A steered wheel bracket hangs from this hub, which turns in the steering unit's main bearing. Heights are from the bracket's seat, upward.

1. Bracket: 54 mm H7 pilot, 1.5 mm deep; M5 clearance holes on a 36 mm circle at 0, 45, 135, 180, 225 and 315°; 4 mm dowel at 270°.
2. Fixed stop ring around it: bore 55.2 mm from 2 to 7 mm, 46 mm from there to 10.5 mm.
3. Lip seal 45 × 52 × 4 mm, from 10.5 mm.
4. Crossed-roller bearing 40 × 65 × 10 mm, from 15.5 mm.
5. Output flange: its spigot enters the bearing from above down to 22.7 mm; M4 screws on a 32 mm circle at 30° and every 60°, 4 mm dowels at 0 and 180°.
6. Cable tube, 17.04 mm, pressed in from 13.5 to 22.5 mm; below it a grommet for a 15 mm bore.
7. Loads at the seat: 1,500 N up, 1,050 N sideways, 164 N m tilting, 30 N m turning. 300 a year.

Seal, bearing and pilot must run true to each other, so they are turned in one chucking with the bore. The material is 42CrMo4, blackened: a seal lip runs on it and it holds short threads from both ends.

The foot is 53.96 mm across, which fits the pilot and clears the stop ring by 0.6 mm. Above it come the 45 mm seal track, whose end is the bearing's shoulder, and a 40.01 mm seat for a light press. The hub ends at 22.5 mm, 0.2 mm short of the flange's spigot, so the flange's screws clamp the bearing's inner ring and not the hub.

Tilting about the foot's edge puts about 1.4 kN on the worst M5 screw. The M5 and M4 holes overlap slightly in height, so they are kept at least 15° apart. The bore steps from 15 mm for the grommet to 17 mm for the tube.

CAD program (FreeCAD, mm):

```python
"""Output hub. Levels are heights above the floor; the solid's origin lies on the bracket's seat, at level 156.5, with z upward."""

import math

import FreeCAD as App
import Part
from FreeCAD import Vector

PITCH = {2.5: 0.45, 3: 0.5, 4: 0.7, 5: 0.8}  # ISO 261 coarse threads
DRILL_POINT = 140
REAM_STOCK, REAM_RUN = 0.2, 1.0  # a reamed hole is drilled this much smaller and deeper
PILOT_PLAY = 0.04  # comes off each spigot
PIN_PRESS = 0.03  # the reamer for a pressed pin is this much smaller
DOWEL_SLIP = 0.02
BEARING_PRESS = 0.01  # k5 on a shaft
EDGE, LEAD_IN = 0.3, 0.5  # chamfers: a broken edge, and a lead for a neighbour that slides on or in


def polar(r, angle):
    return r * math.cos(math.radians(angle)), r * math.sin(math.radians(angle))


def circle_of(pcd, angles):
    return [polar(pcd / 2, a) for a in angles]


def evenly(count, start=0):
    return [start + 360 * k / count for k in range(count)]


HUB_PILOT_D = 54
HUB_PCD = 36
HUB_SCREW_AT = circle_of(HUB_PCD, (0, 45, 135, 180, 225, 315))
HUB_DOWEL_AT = [polar(HUB_PCD / 2, 270)]
HUB_Z, HUB_FOOT_TOP = 156.5, 163
HOUSING_Z = 172
MAIN_BEARING = (40, 65, 10)  # crossed rollers RB4010
LOWER_BEARING = (17, 23, 4)
HUB_SEAL = (45, 52, 4)
HUB_TOP = 179
GROMMET_SEAT_D = 15
TUBE_Z = 170
OUTPUT_PCD = 32
OUTPUT_SCREW_AT, OUTPUT_DOWEL_AT = circle_of(OUTPUT_PCD, evenly(6, 30)), circle_of(OUTPUT_PCD, evenly(2))

# corners (diameter, level[, chamfer]) in rising order
HUB_OUTSIDE = [
    (HUB_PILOT_D - PILOT_PLAY, HUB_Z, LEAD_IN),
    (HUB_PILOT_D - PILOT_PLAY, HUB_FOOT_TOP, EDGE),
    (HUB_SEAL[0], HUB_FOOT_TOP),
    (HUB_SEAL[0], HOUSING_Z, LEAD_IN),
    (MAIN_BEARING[0] + BEARING_PRESS, HOUSING_Z),
    (MAIN_BEARING[0] + BEARING_PRESS, HUB_TOP, LEAD_IN),
]
HUB_INSIDE = [
    (GROMMET_SEAT_D, HUB_Z, 1),
    (GROMMET_SEAT_D, TUBE_Z - 0.5),
    (LOWER_BEARING[0], TUBE_Z - 0.5),
    (LOWER_BEARING[0], HUB_TOP, LEAD_IN),
]

# places, level of the face, way (-1 down, 1 up), diameter, depth, kind
HUB_HOLES = {
    "bracket screw holes": (HUB_SCREW_AT, HUB_Z, 1, 5, 10, "tapped"),
    "bracket dowel hole": (HUB_DOWEL_AT, HUB_Z, 1, 4 + DOWEL_SLIP, 6, "reamed"),
    "flange screw holes": (OUTPUT_SCREW_AT, HUB_TOP, -1, 4, 8.5, "tapped"),
    "flange dowel holes": (OUTPUT_DOWEL_AT, HUB_TOP, -1, 4 - PIN_PRESS, 5.5, "reamed"),
}


def contour(outside, inside, base):
    """The closed half section of a turned body about its own origin, with the chamfers drawn."""
    loop = [(Vector(p[0] / 2, 0, p[1] - base), p[2] if len(p) > 2 else 0) for p in outside + inside[::-1]]
    points = []
    for k, (here, size) in enumerate(loop):
        if size:
            for n in (k - 1, (k + 1) % len(loop)):
                points.append(here + (loop[n][0] - here).normalize() * size)
        else:
            points.append(here)
    return points


def turned(points):
    face = Part.Face(Part.makePolygon(points + [points[0]]))
    return face.revolve(Vector(0, 0, 0), Vector(0, 0, 1), 360)


def hole_solid(d, depth, kind):
    """One hole, with its mouth at the origin and its depth along +z."""
    if kind == "tapped":
        drill_d, drill_depth = d - PITCH[d], depth + 2 * PITCH[d]
    else:
        drill_d, drill_depth = round(d - REAM_STOCK, 1), depth + REAM_RUN
    tip = drill_d / 2 / math.tan(math.radians(DRILL_POINT / 2))
    return turned([
        Vector(0, 0, 0),
        Vector(d / 2, 0, 0),
        Vector(d / 2, 0, depth),
        Vector(drill_d / 2, 0, depth),
        Vector(drill_d / 2, 0, drill_depth),
        Vector(0, 0, drill_depth + tip),
    ])


def drill(body, holes, base):
    tools = []
    for at, level, way, d, depth, kind in holes.values():
        one = hole_solid(d, depth, kind)
        turn = App.Rotation(Vector(1, 0, 0), 0 if way > 0 else 180)
        for x, y in at:
            tools.append(one.transformed(App.Placement(Vector(x, y, level - base), turn).toMatrix()))
    return body.cut(tools)


hub = turned(contour(HUB_OUTSIDE, HUB_INSIDE, HUB_Z))
result = drill(hub, HUB_HOLES, HUB_Z)
Part.show(result)
```
